The two jaws of a laboratory clamp need a permanent pivot.

- The outer jaw has two ears of 1.5 mm stainless sheet, 14 mm apart over their outer faces. One ear has a 3.7 mm hole, the other a 2.7 mm hole on the same axis.
- The inner jaw is a channel 10.5 mm wide, with a 3.7 mm hole in each wall. It must swing freely through 26° after assembly and for years of use.
- The inner jaw pushes across the pivot with up to 227 N.
- Assembly is from one side. The ears must not be squeezed together on the inner jaw.
- Wiped with water and ethanol, never oiled.
- Make 40,000 a year.

A plain rivet would pull the ears in as it is set and pinch the inner jaw. This one has a shoulder. Its 3.5 mm shank is 12.5 mm long under the head: it passes the first ear and stops against the inside of the second, so the ears stay 11 mm apart and the 10.5 mm jaw keeps its 0.5 mm of play.

Only the 2.5 mm tail goes through the second ear. It is set into a 4.5 mm head. The first head is 5.5 mm across. Both overlap their holes by 0.9 mm all round and stand 1.8 mm high.

Each side takes about 114 N, or 23 MPa in the tail's 4.9 mm². Strength is therefore no issue, and the holes set the diameters. Stainless 304 matches the jaws and needs no plating that the swinging jaw would wear off. Cold heading forms head and step from wire without waste.

CAD program (build123d, mm):

```python
"""Rivet. As set, down from under its head."""

from build123d import *

sheet = 1.5
fixed_w = 14
rivet_head_d, rivet_head_h, set_head_d = 5.5, 1.8, 4.5
rivet_d = 3.5
rivet_tail_d = 2.5

shoulder = sheet - fixed_w
with BuildPart() as p:
    with BuildSketch(Plane.XZ):
        with BuildLine():
            head = TangentArc((0, rivet_head_h), (rivet_head_d / 2, 0), tangent=(1, 0))
            tail = TangentArc((0, -fixed_w - rivet_head_h), (set_head_d / 2, -fixed_w), tangent=(1, 0))
            Polyline(head @ 1, (rivet_d / 2, 0), (rivet_d / 2, shoulder), (rivet_tail_d / 2, shoulder), (rivet_tail_d / 2, -fixed_w), tail @ 1)
            Line(tail @ 0, head @ 0)
        make_face()
    revolve(axis=Axis.Z)

result = p.part
```
